This case encloses a two-grating monochromator, keeps it dark, and holds its optics in place on a flat bench. Take the grating shaft's axis at bench level as datum. A plane 94 mm in front holds a 60 mm wide slit plate, centred 16 mm to the right; light passes it at 0 and 36 mm to the right, 21 and 54 mm up. At the right-hand slits a prism, 50 mm tall, 16 wide and 25 deep, returns the light from the lower level to the upper and must face the beam, which arrives 21 degrees off straight. Two motors with 26 mm screw squares and 22 mm centring rims, of 0.2 and 0.1 kg, stand 88 mm above the bench, over the grating shaft and 76 mm in front of it. An M8x1 sensor looks in from behind, 15 mm up. An 8 mm fibre socket enters above a baffle at 38 mm. Below it a lamp or a detector, up to 44 mm wide, stands against the outside of the front wall, in line with the shaft. The bench has four M3 threads for the feet, 30 mm to the left and 62 mm to the right, level with the shaft and 75 mm in front of it. The next case stands 105 mm to the side. Make 800 a year.

A hood open at the bottom does most of the work, since the bench closes it against light. Polyurethane casting gives the ribs and the angled porch in one piece without a steel mould; the sensor's thread is cut afterwards, and the case is painted black.

The body is 80 wide, 126 deep and 88 mm high with 4 mm walls. Its feet make it 102 mm wide, which leaves 3 mm to the next case. The porch for the prism is turned by 21 degrees, so the beam meets the glass squarely, and a block above the prism sets its height.

Inside, two cheeks 60.2 mm apart place the slit plate, and ribs end 38 mm above the bench as a ceiling for a baffle between the levels. All of these run up to the roof, so the core draws out downward. The two front holes are 11 mm wide, which leaves room to adjust an 8 mm fibre socket before it is cemented. A boss at the rear lengthens the sensor's thread.

A closed hood would let no light in, and neither the motors, the sensor nor the feet could be fastened. So the case has two 11 mm holes through the front wall in line with the shaft, 21 and 54 mm up; in the roof, a 22.3 mm hole for each motor's rim and four 3.4 mm holes on its 26 mm square; an M8x1 thread through the boss and the rear wall, 15 mm up; and four 3.4 mm holes in the feet, over the bench's threads. The model shows the thread at its full 8 mm; the casting's pattern leaves this hole out, and it is drilled 7 mm for the tap.

The model, in FreeCAD:

```python
"""Monochromator case. A light-tight hood, closed by the bench, with a porch for the return prism.

The origin is at bench level, 16 mm to the right of the grating shaft's axis; x runs to the right, y to the rear.
"""

import math
import FreeCAD as App
import Part
from FreeCAD import Vector

WALL = 4
MONO_W = 80
MONO_H = 88
MONO_FRONT = -98
SLITS_Z = (21, 54)
GRATING_X, MID_SLIT_X, PORCH_OFF = -16, 20, 7
BEAM_ANGLE = math.degrees(math.atan2(MID_SLIT_X - GRATING_X, -MONO_FRONT - WALL))
PORCH = App.Placement(Vector(MID_SLIT_X, MONO_FRONT + WALL, 0), App.Rotation(Vector(0, 0, 1), BEAM_ANGLE)) * App.Placement(
    Vector(0, -PORCH_OFF, 0), App.Rotation()
)  # square to the beam from the first grating
MONO_REAR, MONO_FEET_Y, MONO_SENSOR_Z, SENSOR_BOSS, SLIT_PLATE_W, RETURN_PRISM = 28, (-75, 0), 15, 12, 60, 25
MOTORS_Y, MOTOR_PITCH = (0, -76), 26


def block(x0, x1, y0, y1, z0, z1, r=0):
    """A box between the given limits, with its upright edges rounded to r."""
    box = Part.makeBox(abs(x1 - x0), y1 - y0, z1 - z0, Vector(min(x0, x1), y0, z0))
    if r:
        upright = [e for e in box.Edges if abs(e.Vertexes[0].Z - e.Vertexes[1].Z) > 1e-6]
        box = box.makeFillet(r, upright)
    return box


def porch_block(*limits):
    """A block in the frame of the porch."""
    return block(*limits).transformed(PORCH.toMatrix())


def drill(d, depth, start, along):
    """A cylinder that cuts a hole from a point on a face, and runs 1 mm past both ends."""
    return Part.makeCylinder(d / 2, depth + 2, start - along, along)


half = MONO_W / 2
feet = [block(-half - 11, half + 11, y - 8, y + 8, 0, WALL, 4) for y in MONO_FEET_Y]
boss = block(GRATING_X - 8, GRATING_X + 8, MONO_REAR - 1, MONO_REAR + SENSOR_BOSS, 0, MONO_SENSOR_Z + 8)
hood = block(-half, half, MONO_FRONT, MONO_REAR, 0, MONO_H, 6)
porch = porch_block(-13, 13, -30, PORCH_OFF + 3, 0, MONO_H)
part = hood.multiFuse([porch, boss] + feet).removeSplitter()

part = part.cut([
    block(-half + WALL, half - WALL, MONO_FRONT + WALL, MONO_REAR - WALL, 0, MONO_H - WALL, 6 - WALL),
    porch_block(-13 + WALL, 13 - WALL, -30 + WALL, 0, 0, MONO_H - WALL),
])
part = part.cut(porch_block(-5.5, 5.5, 0, PORCH_OFF + 3, 0, SLITS_Z[1] + 8))

inner = [porch_block(-10, 10, -12, 0, sum(SLITS_Z) / 2 + RETURN_PRISM, MONO_H - 2)]
# Ribs under which the baffle lies, and cheeks that place the slit plate
for side in (-1, 1):
    for y in (-52, -28):
        inner.append(block(side * (half - 12), side * (half - 2), y - 2, y + 2, 38, MONO_H - 2))
    inner.append(block(side * (SLIT_PLATE_W / 2 + 0.1), side * (half - 3), MONO_FRONT + 3, MONO_FRONT + WALL + 1.2, 0, MONO_H - 2))

part = part.multiFuse(inner).removeSplitter()

# In front, the light's way in or out below and the fibre socket above
down = Vector(0, 0, -1)
holes = [drill(11, WALL, Vector(GRATING_X, MONO_FRONT, z), Vector(0, 1, 0)) for z in SLITS_Z]
# The sensor's thread, M8x1, at its full diameter; drilled 7 for the tap
holes.append(drill(8, SENSOR_BOSS + WALL, Vector(GRATING_X, MONO_REAR + SENSOR_BOSS, MONO_SENSOR_Z), Vector(0, -1, 0)))
# Rims and screws of the motors, then the screws of the feet
for y in MOTORS_Y:
    holes.append(drill(22.3, WALL, Vector(GRATING_X, y, MONO_H), down))
    for i in (-1, 1):
        for j in (-1, 1):
            holes.append(drill(3.4, WALL, Vector(GRATING_X + i * MOTOR_PITCH / 2, y + j * MOTOR_PITCH / 2, MONO_H), down))
for side in (-1, 1):
    for y in MONO_FEET_Y:
        holes.append(drill(3.4, WALL, Vector(side * (half + 6), y, WALL), down))

result = part.cut(holes)
Part.show(result)
```
